- The fixed axle of a spring-assisted arm joint: a housing turns round it through 200°.
- Datum: the housing's outer face on the axis, plus outward.
- Outside, a link has a square hole 11.5 across with R1.6 corners, from +8.5 to +15. An M5 × 16 screw on the axis, in a cap 4 thick that bears on the link at +15, clamps it, through a 2 mm ring, against the outer bearing.
- Two bearings 15 × 28 × 7 start at −0.5 and −40.9. The outer one goes on from outside.
- A cam 5 thick, bore 15.04, lies between −19.5 and −24.5. A 5 mm pin at radius 21, 215° anticlockwise from one flat, drives it.
- Two buffers, 12 across, from −2 to −15.5, are centred at radius 23, 254.3° apart. They end the travel.
- The room inside has a radius of 27.8.
- Loads: 33 N m against a buffer; 220 N across the axle at −115.
- Greased, outdoors. 50 a year.

One piece has to locate the bearings, drive the cam and end the travel, so I turn it from 7075-T6 bar and mill the finger and square.

The outer bearing must pass over the square. At 11.46 mm with R1.8 corners the square measures 14.7 mm across its corners, just inside the 15 mm seat. A hand's 33 N m twists it at about 110 MPa. The 220 N load acts 123 mm from the link's face, and its 27 N m bends the square by about 150 MPa across its corners, against a yield of 503.

An 18 mm shoulder at −0.5 backs the outer bearing, and its other end at −19.5 backs the cam. Between them a finger 9 mm wide reaches 26.5 mm out. That width gives exactly 200° between the buffers. The same finger holds the cam's pin, so the cam needs no keyway.

An 8 mm bore, 36 mm deep from the inner end, saves weight and stops short of the M5 hole.

The model, in CadQuery:

```python
"""Right crank."""

import cadquery as cq

PITCH = {3: 0.5, 4: 0.7, 5: 0.8, 6: 1}  # metric coarse threads
LEAD_IN = 0.4
PRESS = 0.02  # by which a reamed hole is smaller than its pin
SEAT_FIT = 0.01  # by which the tail is larger than the inner bearing's bore
END_PLAY = 0.1  # of a hinge, and of the lift in its bearings
FRONT_T = 8
CAP_T = 4
CAP_SUNK = 1.5
SHAFT_SHORT = 0.5  # by which the crank's square stays under its cap
HOUSING_DEEP = 39.5
HOUSING_WALL = 2
COVER_T = 2.5
SPRING_Z = -22
HUB_BEARING = (15, 28, 7, 19.2)  # 6902: bore, outside, width, inner ring; one in the housing and one in the cover
HUB_Z = 8.5
RING_T = 2
RING_D = 18
COVER_LIP = 1
OUTER_BEARING_Z, INNER_BEARING_Z = HUB_Z - RING_T - HUB_BEARING[2], COVER_LIP + END_PLAY - HOUSING_DEEP - COVER_T
SQUARE, SQUARE_R, CRANK_BORE = 11.5, 1.8, (8, 36)
FINGER_ANGLE, FINGER_W, FINGER_R = 215, 9, 27
CAM_PIN = 5
CAM_PIN_R = 21
CAM_T = 5
HUB_SCREW_IN = 16 - CAP_T


def turned(*profile):
    """A solid of revolution about z from (diameter, z) points."""
    return cq.Workplane("XZ").polyline([(d / 2, z) for d, z in profile]).close().revolve(360, (0, 0, 0), (0, 1, 0))


def thread_depths(d, engaged):
    """How deep a blind hole is tapped and drilled for a screw that goes in so far."""
    return round(engaged + 1.5 * PITCH[d], 1), round(engaged + 3 * PITCH[d] + 0.2, 1)


CAM_TOP = SPRING_Z + CAM_T / 2
SQUARE_END = HUB_Z + FRONT_T - CAP_SUNK - SHAFT_SHORT
FINGER_TOP = -HOUSING_WALL - 0.5
CRANK_SHAFT = [(RING_D, OUTER_BEARING_Z), (HUB_BEARING[0], OUTER_BEARING_Z), (HUB_BEARING[0], HUB_Z - SHAFT_SHORT)]
TAIL_D = HUB_BEARING[0] + SEAT_FIT
CRANK_TAIL = [(TAIL_D - 2 * LEAD_IN, INNER_BEARING_Z), (TAIL_D, INNER_BEARING_Z + LEAD_IN), (TAIL_D, CAM_TOP)]


def crank_finger():
    plane = cq.Workplane("XY", origin=(0, 0, CAM_TOP))
    height = FINGER_TOP - CAM_TOP
    arm = (
        plane.rect(FINGER_R - 0.5, FINGER_W)
        .extrude(height)
        .translate(((FINGER_R - 0.5) / 2, 0, 0))
        .edges("|Z and >X")
        .fillet(3)
    )
    return (
        plane.circle(RING_D / 2)
        .extrude(height)
        .union(arm)
        .edges("|Z")
        .edges("<X")  # where the arm meets the ring
        .fillet(3.2)
        .faces(">Z")
        .workplane(origin=(CAM_PIN_R, 0, 0))
        .hole(CAM_PIN - PRESS)
        .rotate((0, 0, 0), (0, 0, 1), FINGER_ANGLE)
    )


def crank_square():
    z = CRANK_SHAFT[-1][1]
    return (
        cq.Workplane("XY", origin=(0, 0, z))
        .rect(SQUARE - 0.04, SQUARE - 0.04)
        .extrude(SQUARE_END - z)
        .edges("|Z")
        .fillet(SQUARE_R)
    )


def make_right_crank():
    thread, drilled = thread_depths(5, HUB_SCREW_IN)
    shaft = turned((0, INNER_BEARING_Z), *CRANK_TAIL, (RING_D, CAM_TOP), *CRANK_SHAFT, (0, CRANK_SHAFT[-1][1]))
    return (
        crank_finger()
        .union(shaft)
        .union(crank_square())
        .faces(">Z")
        .workplane(origin=(0, 0, 0))
        .hole(5 - PITCH[5], drilled)
        .faces(">Z")
        .workplane(origin=(0, 0, 0))
        .hole(5, thread)
        .faces("<Z")
        .workplane(origin=(0, 0, 0))
        .hole(*CRANK_BORE)
    )


result = make_right_crank()
```
